We need the end piece of a robot's upper arm: it closes the arm tube and holds the two ball pins on which the rods hang. It sees wash water daily. 900 a year.

The tube is 50 mm outside and 47 mm inside, of stainless steel, and you are joined to its end. From that end, the line through the balls lies 6 mm further out and 26 mm below the tube's axis. The ball centres are 110 mm apart.

Each pin has an M8 stud 10 mm long and a 12 mm collar, which sits 13 mm inboard of its ball's centre. The pins point outward, left and right. Under its collar each stud is necked to 6.4 mm, and a 1 mm fillet there widens it to 8.4 mm at the collar's face; the hole's mouth must clear that.

In the worst case a rod pulls with 1,460 N in any direction across the pin, and every pick reverses the load. The joint to the tube is the place most prone to fatigue.

A round cap with a bar hanging below it would waste most of a solid block, so I have it investment cast in 304 and machine only what must fit. The ball seats and threads are cut after welding, so the weld cannot shift them.

At the pins the bar is 12 × 12 mm, just the width of their collars, and it is 84 mm long, which puts the balls 110 mm apart. The M8 threads are 12 mm deep, 2 mm more than the studs are long. At the ends of the drilled holes, 28.75 mm from the ball's centre, 1,460 N bends the bar with 42 N m. A bar of 12 × 12 mm all along would be too weak there: a slanting pull would put about 220 MPa in its corners, where cast 304 yields at about 205 MPa. So the bar grows forward and down to 16 mm high and 15.7 mm deep at the ends of the holes, which brings the corners to about 100 MPa. From there it tapers to the pins, to leave the rods room to swing; beside the threads its corners see up to 115 MPa. It has to be load-tested at the full 1,460 N, and the test must reverse the pull, as the picks do.

The cap is 12 mm thick, with a 5 mm spigot that centres it in the tube. It is nearly solid: only a 24 mm pocket is taken out, with 6 mm left in front. A thin cap would flex and load the weld beside the bar, where a stiff one spreads the load round the tube.

Fillets of 5 mm lead the bar into the cap, and in front its extra depth slopes down to the cap's face.

CAD program (CadQuery, mm):

```python
"""Elbow."""

import math
import cadquery as cq


def tan(angle):
    return math.tan(math.radians(angle))


BALL_DROP = 26  # ball line under the arm tube's axis
PITCH = {4: 0.7, 5: 0.8, 6: 1, 8: 1.25, 12: 1.5, 16: 2}
TAP_DRILL = {4: 3.3, 5: 4.2, 6: 5, 8: 6.8, 12: 10.5, 16: 14}
RUN_OUT = 3  # pitches drilled past a blind thread
DRILL_POINT = 140
LEAD = 0.5  # lead-in chamfers
WELD_GAP = 0.2  # on a diameter
ARM_D = 50
ARM_END_WALL = 1.5
ARM_SPIGOT_L = 5
ELBOW_POCKET = 24
ELBOW_SPIGOT = ARM_D - 2 * ARM_END_WALL - WELD_GAP
BAR, BAR_HALF, CAP_HALF, CAP_BLEND, CAP_ROUND, CAP_FLOOR, BAR_ARCH = 12, 42, 23, 5, 2, 6, 5.5
BAR_ROOT = 16  # the bar's height and depth beside the cap
BALL_FILLET = 1
BALL_THREAD = 8
BALL_RELIEF = (6.4, 2 * BALL_FILLET)
BALL_TAP_L = 12
BALL_SINK = BALL_RELIEF[0] + 2 * BALL_FILLET


def drill_tip(diameter):
    return diameter / 2 / tan(DRILL_POINT / 2)


def drill_depth(thread, depth):
    return depth + RUN_OUT * PITCH[thread]


def elbow_blank(stock=0):
    """The tube's cap with its crossbar, as cast with stock on its front and its ends: x along the ball line, y up, z along the arm.
    The origin lies on the tube's axis, 6 mm beyond the tube's end."""
    top, low, end = BAR / 2 - BALL_DROP, -BAR / 2 - BALL_DROP, BAR_HALF + stock
    front, swell, knee = BAR / 2 + stock, BAR_ROOT - BAR, CAP_HALF + 2
    arch = low + BAR_ARCH

    half = [(CAP_HALF - 8, arch), (knee, low - swell), (end, low), (end, top), (CAP_HALF, top), (CAP_HALF, 0)]
    bar = (
        cq.Workplane("XY", origin=(0, 0, -BAR / 2))
        .polyline(half + [(-x, y) for x, y in half[::-1]])
        .close()
        .extrude(2 * BAR)
    )
    bar = bar.edges("|Z").edges(
        cq.selectors.BoxSelector((-CAP_HALF + 7, arch - 1, -BAR), (CAP_HALF - 7, arch + 1, 2 * BAR))
    ).fillet(10)
    bar = bar.edges("|Z").edges(
        cq.selectors.BoxSelector((-CAP_HALF - 1, top - 1, -BAR), (CAP_HALF + 1, top + 1, 2 * BAR))
    ).fillet(CAP_BLEND)
    bar = bar.edges("|Z").edges(
        cq.selectors.BoxSelector((-knee - 1, low - swell - 1, -BAR), (knee + 1, low - swell + 1, 2 * BAR))
    ).fillet(CAP_ROUND)

    # cut back in front: flat over the cap, and rising to the bar's full depth at its knees
    above = [(top - 9, front + 4 * swell), (top + 3, front), (ARM_D, front), (ARM_D, front + 4 * swell)]
    bar = bar.cut(cq.Workplane("YZ").polyline(above).close().extrude(ARM_D, both=True))
    ahead = [(CAP_HALF - 4, front), (knee, front + swell), (end, front), (ARM_D, front), (ARM_D, ARM_D)]
    bar = bar.cut(
        cq.Workplane("XZ")
        .polyline(ahead + [(-x, z) for x, z in ahead[::-1]])
        .close()
        .extrude(ARM_D, both=True)
    )

    cap = (
        cq.Workplane("XY", origin=(0, 0, -BAR / 2))
        .circle(ARM_D / 2)
        .extrude(BAR)
        .faces(">Z")
        .edges()
        .fillet(CAP_ROUND)
    )
    mouth = -BAR / 2 - ARM_SPIGOT_L
    spigot = (
        cq.Workplane("XY", origin=(0, 0, mouth))
        .circle(ELBOW_SPIGOT / 2)
        .extrude(ARM_SPIGOT_L)
        .faces("<Z")
        .edges()
        .chamfer(LEAD)
    )
    pocket = (
        cq.Workplane("XY", origin=(0, 0, mouth))
        .circle(ELBOW_POCKET / 2)
        .extrude(BAR / 2 - CAP_FLOOR - mouth)
        .faces(">Z")
        .edges()
        .fillet(2)
    )
    return bar.union(cap).union(spigot).cut(pocket)


def ball_thread():
    """Countersunk for the rounded relief of the pin."""
    sink, thread, drill = BALL_SINK / 2, BALL_THREAD / 2, TAP_DRILL[BALL_THREAD] / 2
    depth = drill_depth(BALL_THREAD, BALL_TAP_L)
    return (
        cq.Workplane("XY", origin=(BAR_HALF, -BALL_DROP, 0))
        .polyline([
            (0, 0),
            (0, sink),
            (thread - sink, thread),
            (-BALL_TAP_L, thread),
            (-BALL_TAP_L, drill),
            (-depth, drill),
            (-depth - drill_tip(2 * drill), 0),
        ])
        .close()
        .revolve(360, (0, 0, 0), (1, 0, 0))
    )


thread = ball_thread()
result = elbow_blank().cut(thread).cut(thread.rotate((0, 0, 0), (0, 1, 0), 180))
```
